Design the piece that joins a servo motor to the back of a grease-filled reducer in a robot's shoulder. The motor must come off without letting the grease out.

All heights are from the reducer's flat back face.

- Reducer: a central recess 140 mm across and 5 deep; eight M8 threads on a 232 mm circle, the first at 22.5 degrees. Its input hub, 55 mm in diameter, turns at up to 2,500 rpm and ends at 32 mm.
- Motor: mounting face at 36 mm, flange 180 mm square, pilot 114.3 mm and 3 high, four M12 screws on a 200 mm circle at 45 degrees, entering 17 mm.
- Peak motor torque is 41 N m. The motor weighs 27 kg, and an emergency stop pulls it along its axis with 1 kN.
- Both pilots must run true to each other.
- Quantity: 20 a year.

Everything here is round and concentric, so I turn it from 6061 aluminium: a disc 250 mm across and 36 thick. A spigot 4 mm high centres it in the reducer, and a bore 7 mm deep takes the motor's pilot.

Below that bore is a seat for a 55 × 72 × 8 lip seal, which runs on the reducer's hub. The grease therefore ends at the adapter, and the motor can be lifted off dry. The shoulder's only brake comes off with it, so the arm must be propped before the motor's screws are loosened. An O-ring of 190 × 3 in a groove 2.3 mm deep seals the face to the reducer, inside the circle of M8 screws, so those holes need no sealing.

The motor's M12 threads lie right over that groove. They are blind, since through holes would cut into it. The M8 heads sit on the 232 mm circle, outside the motor's square flange, so the adapter stays bolted down when the motor is removed.

The model, in build123d:

```python
"""Motor adapter."""

import math
from typing import NamedTuple
from build123d import *

class Servo(NamedTuple):
    """A servo motor with brake and encoder: flange, pilot, bolt circle, screw, shaft, key, lengths and rotor."""
    side: float
    pilot: float
    pcd: float
    screw: int
    flange_t: float
    shaft: float
    shaft_l: float
    key: float
    length: float
    cap: float
    rotor: float
    stack: float


SERVO_180 = Servo(180, 114.3, 200, 12, 18, 35, 79, 10, 260, 40, 104, 130)
ADAPTER_D, ADAPTER_T, ADAPTER_PCD, SHAFT_SEAL, O_RING = 250, 36, 232, (55, 72, 8), (190, 3)
FIT = 0.04
COARSE = {3: 0.5, 4: 0.7, 5: 0.8, 6: 1, 8: 1.25, 10: 1.5, 12: 1.75, 16: 2, 20: 2.5}
CLEARANCE = {3: 3.4, 4: 4.5, 5: 5.5, 6: 6.6, 8: 9, 10: 11, 12: 13.5, 16: 17.5}
COUNTERBORE = {4: 8, 5: 9.5, 6: 11, 8: 14, 10: 17.5, 12: 19, 16: 26}
PZ = (0, 0, 1)
CUT = Mode.SUBTRACT


class Holes(NamedTuple):
    """Like holes: the way out of their mouths, the mouths, drill and depth, then thread, counterbore, countersink or reamer."""
    way: tuple
    spots: list
    d: float
    depth: float
    through: bool = False
    tap: int = 0
    thread: float = 0
    head: tuple = (0, 0)
    sink: float = 0
    ream: bool = False
    pitch: float = 0


def tapped(way, spots, m, thread, through=False):
    return Holes(way, spots, round(m - COARSE[m], 2), thread if through else thread + 3 * COARSE[m], through, m, thread)


def clear(way, spots, m, depth, sunk=0):
    return Holes(way, spots, CLEARANCE[m], depth, True, head=(COUNTERBORE[m], sunk) if sunk else (0, 0))


def polar(r, angle, centre=(0, 0)):
    return centre[0] + r * math.cos(math.radians(angle)), centre[1] + r * math.sin(math.radians(angle))


def ring(pcd, count, start=0, centre=(0, 0)):
    return [polar(pcd / 2, start + 360 * k / count, centre) for k in range(count)]


def on_z(z, points):
    return [(a, b, z) for a, b in points]


def facing(point, way):
    return Plane(origin=point, z_dir=way).location


def outline(points, plane=Plane.XY):
    return plane * Face(Wire.make_polygon([Vector(*p) for p in points]))


def spin(profile, mode=Mode.ADD, at=Location()):
    """Revolves an outline of (radius, height) about the Z axis of at."""
    axis = Axis.Z.located(at)
    revolve(at * outline(profile, Plane.XZ), axis, mode=mode)


def drill(groups):
    """Cuts the holes; blind ones end in the drill's point."""
    tools = []
    for h in groups:
        r, deep = h.d / 2, h.depth + 0.01 * h.through
        top = [(h.head[0] / 2, 0), (h.head[0] / 2, -h.head[1]), (r, -h.head[1])] if h.head[0] else [(r, 0)]
        if h.tap:
            top, r = ([(h.tap / 2, 0)], h.tap / 2) if h.through else ([(h.tap / 2, 0), (h.tap / 2, -h.thread), (r, -h.thread)], r)
        if h.sink:
            top[:1] = [(h.sink / 2, 0), (top[0][0], top[0][0] - h.sink / 2)]
        shape = outline([(0, 0.5), (top[0][0], 0.5), *top[bool(h.sink) ^ 1:], (r, -deep), (0, -deep - 0.6 * r * (not h.through))], Plane.XZ)
        tool = Solid.revolve(shape, 360, Axis.Z)
        tools += [facing(p, h.way) * tool for p in h.spots]
    add(tools, mode=CUT)


ADAPTER_HOLES = [clear(PZ, on_z(ADAPTER_T, ring(ADAPTER_PCD, 8, 22.5)), 8, ADAPTER_T), tapped(PZ, on_z(ADAPTER_T, ring(SERVO_180.pcd, 4, 45)), 12, 20)]
ADAPTER_PILOT, O_GROOVE = (140, 4), (O_RING[0], O_RING[0] + 8, 2.3)


def adapter_profile():
    pilot, seal = (SERVO_180.pilot + FIT) / 2, SHAFT_SEAL[1] / 2
    (spigot, deep), (inner, outer, groove), r, t = ADAPTER_PILOT, O_GROOVE, ADAPTER_D / 2, ADAPTER_T
    s = (spigot - FIT) / 2
    return [(seal - 4, -deep), (s - 0.5, -deep), (s, 0.5 - deep), (s, 0), (inner / 2, 0), (inner / 2, groove), (outer / 2, groove), (outer / 2, 0), (r - 1, 0), (r, 1), (r, t - 1), (r - 1, t),
            (pilot + 0.5, t), (pilot, t - 0.5), (pilot, t - 7), (seal + 0.5, t - 7), (seal, t - 7.5), (seal, t - 7 - SHAFT_SEAL[2]), (seal - 4, t - 7 - SHAFT_SEAL[2])]


with BuildPart() as p:
    spin(adapter_profile())
    drill(ADAPTER_HOLES)

result = p.part
```
